Inside an actuator's switch room, 99 mm wide and 98 high, a plate must carry two stacked microswitches and a small heater. From the room's centre, x across and y up, it is held on the 12 mm end of a tube at (-30.8, 19), against an 18 mm shoulder. Three posts, fixed by M4 screws, stand on it at (28, 28), (28, -28) and (-28, -28). The switches take M3 screws at (-15, 1.6) and (-4.7, 23.8), the heater M2.5 screws at (-3.65, -15.8) and (7.65, -28.2). On its way in it passes two ribs, 11 mm wide at most, that reach to 36 mm above and below the centre, and corner bosses that start 52.9 mm out. Air inside is dry and warm; 300 a year.

The plate only has to hold light parts in the right places, so flat sheet is enough. Aluminium also spreads the heater's warmth. It is cut by laser from 3.04 mm 5052, which gives the M3 screws six turns of thread without nuts behind.

The outline is a 94 mm circle, which passes inside the corner bosses. Two round-ended notches, 22 mm wide, start 32.5 mm from the centre and let it pass the ribs with 3.5 mm to spare at their tips.

The hole for the tube is 12.2 mm, a close fit, because it places the switches relative to the cams that turn on the tube's axis. The post holes are 4.5 mm and leave the screws some room. The four small threads are too fine to leave to the laser, so they are drilled and tapped in a jig.

CAD program (FreeCAD, mm):

```python
"""Switch plate."""

import math
import FreeCAD as App
import Part
from FreeCAD import Vector

Z = Vector(0, 0, 1)
CLEAR = {3: 3.4, 4: 4.5, 5: 5.5, 6: 6.6, 8: 9, 10: 11, 12: 13.5, 16: 18}
THIN = 3.04

COUNTER_CENTRES = 30.8  # turns the cams
CAM_AXIS = Vector(0, -COUNTER_CENTRES, 104)
ROOM = Vector(0, 0, 85)
PARTITION_R = 48
CAM_AT = (CAM_AXIS.y, CAM_AXIS.z - ROOM.z)
POSTS = [(28, 28), (28, -28), (-28, -28)]
CAM_R = 10
SWITCH_HOLES, PLUNGER_AT, PLUNGER_FREE = [(-11.1, 5.15), (11.1, -5.15)], 6.3, 10.75
SWITCH_AT = App.Placement(Vector(CAM_AT[0] + CAM_R + 0.2 + PLUNGER_FREE, CAM_AT[1] - PLUNGER_AT, 0), App.Rotation(Z, 90))
HEATER_AT, HEATER_HOLES = (2, -22), [(-5.65, 6.2), (5.65, -6.2)]
PARTITION_HOLES = [([SWITCH_AT.multVec(Vector(x, y, 0)) for x, y in SWITCH_HOLES], 3),
                   ([Vector(HEATER_AT[0] + x, HEATER_AT[1] + y, 0) for x, y in HEATER_HOLES], 2.5)]


def bore(piece, *sets):
    """Takes the holes out of the piece."""
    tools = [Part.makeCylinder(d / 2, THIN + 2, p - Z, Z) for points, d in sets for p in points]
    return piece.cut(tools)


def partition_blank():
    r = PARTITION_R - 1
    slot_r = 22 / 2
    slot_end = PARTITION_R - 31 / 2
    slot_y = slot_end + slot_r
    rim_y = math.sqrt(r**2 - slot_r**2)

    def arc(a, b, c):
        return Part.Arc(Vector(*a), Vector(*b), Vector(*c)).toShape()

    def line(a, b):
        return Part.LineSegment(Vector(*a), Vector(*b)).toShape()

    outline = Part.Wire([
        arc((slot_r, -rim_y, 0), (r, 0, 0), (slot_r, rim_y, 0)),
        # it passes the two ribs
        line((slot_r, rim_y, 0), (slot_r, slot_y, 0)),
        arc((slot_r, slot_y, 0), (0, slot_end, 0), (-slot_r, slot_y, 0)),
        line((-slot_r, slot_y, 0), (-slot_r, rim_y, 0)),
        arc((-slot_r, rim_y, 0), (-r, 0, 0), (-slot_r, -rim_y, 0)),
        line((-slot_r, -rim_y, 0), (-slot_r, -slot_y, 0)),
        arc((-slot_r, -slot_y, 0), (0, -slot_end, 0), (slot_r, -slot_y, 0)),
        line((slot_r, -slot_y, 0), (slot_r, -rim_y, 0)),
    ])
    blank = Part.Face(outline).extrude(Vector(0, 0, THIN))
    return bore(blank,
                ([Vector(x, y, 0) for x, y in POSTS], CLEAR[4]),
                ([Vector(CAM_AT[0], CAM_AT[1], 0)], 2 * 6.1))


plate = bore(partition_blank(), *PARTITION_HOLES)

result = plate
Part.show(result)
```
